Design the piston for a 63 mm air cylinder with 85.5 mm between its end walls and a stroke of 67.5 mm, which ends softly on a urethane ring, 40 x 26 x 3 mm, carried on each face of the piston. From the front wall, the air ports open into the side of the bore at 0.1 to 4.3 mm and from 81.9 mm on; with the piston fully forward, the rod's shoulder, 15.1 mm across, lies at 3 mm, and from it a 10 mm stub runs 17 mm to the rear, with an O-ring of 1.5 mm cord and an M10 x 1 nut, 16 mm across flats and 8.4 high, tightened to 10 N m; the rear wall has a recess, 25 mm across and 3.5 mm deep, for the nut and the stub's end. It sees up to 0.6 MPa on either face and 60 °C, should last a million cycles, and is made 300 times a year.

Walls and stroke leave 85.5 - 67.5 = 18 mm. The piston is 16 mm thick, and each urethane ring is glued into a recess 2 mm deep and stands 1 mm proud. The rod's shoulder rests on the floor of the front recess, which puts it at the required 3 mm.

It is turned from 6061-T6. The nut clamps with about 5 kN and air adds up to 1.87 kN. On the shoulder's 43 mm² that is at most 160 MPa, against a yield of about 275.

A 25 mm pocket in the rear leaves 3.3 mm beside the nut's corners for a socket, and a web 7 mm thick. The stub's O-ring lies in a 12.4 mm counterbore, squeezed 20%, with a 20° lead-in.

The body is 62.6 mm, and a PTFE guide ring keeps it off the bore. This ring is in front, where an O-ring would run onto the port: with the piston forward, the guide ring overlaps it by 0.9 mm. The main O-ring, 3.55 mm cord on a 57 mm root, sits behind it and stops clear of both ports.

The part in build123d (millimetres):

```python
"""Piston. Its rear face lies at z = 0, and z points forward, to the rod."""

import math
from build123d import *

EDGE = 0.5
SEAL_SLOPE, SEAL_BLEND = math.tan(math.radians(20)), 1  # ISO 3601-2 lead-in for an O-ring, and the radius at its end
BORE = 63
BORE_LEAD = 1.2
PISTON_D, PISTON_T, PISTON_WEB, NUT_ROOM = 62.6, 16, 7, 25
SEAL_ROOT, SEAL_W, SEAL_Z = 57, 4.3, 5
WEAR_ROOT = 60
WEAR_GROOVE = 4.2
WEAR_Z = 11.6
BUMPER_SEAT = 41
BUMPER_SUNK = 2
STUB_HOLE, STUB_SEAL_D, STUB_SEAL_H, STUB_LEAD = 10.1, 12.4, 2, 1
UP = (Align.CENTER, Align.CENTER, Align.MIN)
DOWN = (Align.CENTER, Align.CENTER, Align.MAX)


def drilled(d, depth):
    Cylinder(d / 2, depth, align=DOWN, mode=Mode.SUBTRACT)


def seal_bore(d, depth, lead=BORE_LEAD, slope=math.tan(math.radians(30))):
    drilled(d, depth)
    Cone(d / 2, d / 2 + lead * slope, lead, align=DOWN, mode=Mode.SUBTRACT)


def make_ring(outer, inner, height):
    with BuildPart() as ring:
        Cylinder(outer / 2, height, align=UP)
        Hole(inner / 2)
    return ring.part


with BuildPart() as piston:
    Cylinder(PISTON_D / 2, PISTON_T, align=UP)
    chamfer(piston.edges().filter_by(GeomType.CIRCLE), EDGE)
    for root, width, z in ((SEAL_ROOT, SEAL_W, SEAL_Z), (WEAR_ROOT, WEAR_GROOVE, WEAR_Z)):
        with Locations((0, 0, z - width / 2)):
            add(make_ring(BORE, root, width), mode=Mode.SUBTRACT)
    with Locations((0, 0, PISTON_T)):
        drilled(BUMPER_SEAT, BUMPER_SUNK)
        with Locations((0, 0, -BUMPER_SUNK)):
            seal_bore(STUB_SEAL_D, STUB_LEAD + STUB_SEAL_H, STUB_LEAD, SEAL_SLOPE)
    throat = PISTON_T - BUMPER_SUNK - STUB_LEAD
    fillet(piston.edges().filter_by(GeomType.CIRCLE).sort_by_distance((STUB_SEAL_D / 2, 0, throat))[0], SEAL_BLEND)
    with Locations(Rot(X=180)):
        drilled(BUMPER_SEAT, BUMPER_SUNK)
        drilled(NUT_ROOM, PISTON_T - BUMPER_SUNK - PISTON_WEB)
    Hole(STUB_HOLE / 2)

result = piston.part
```
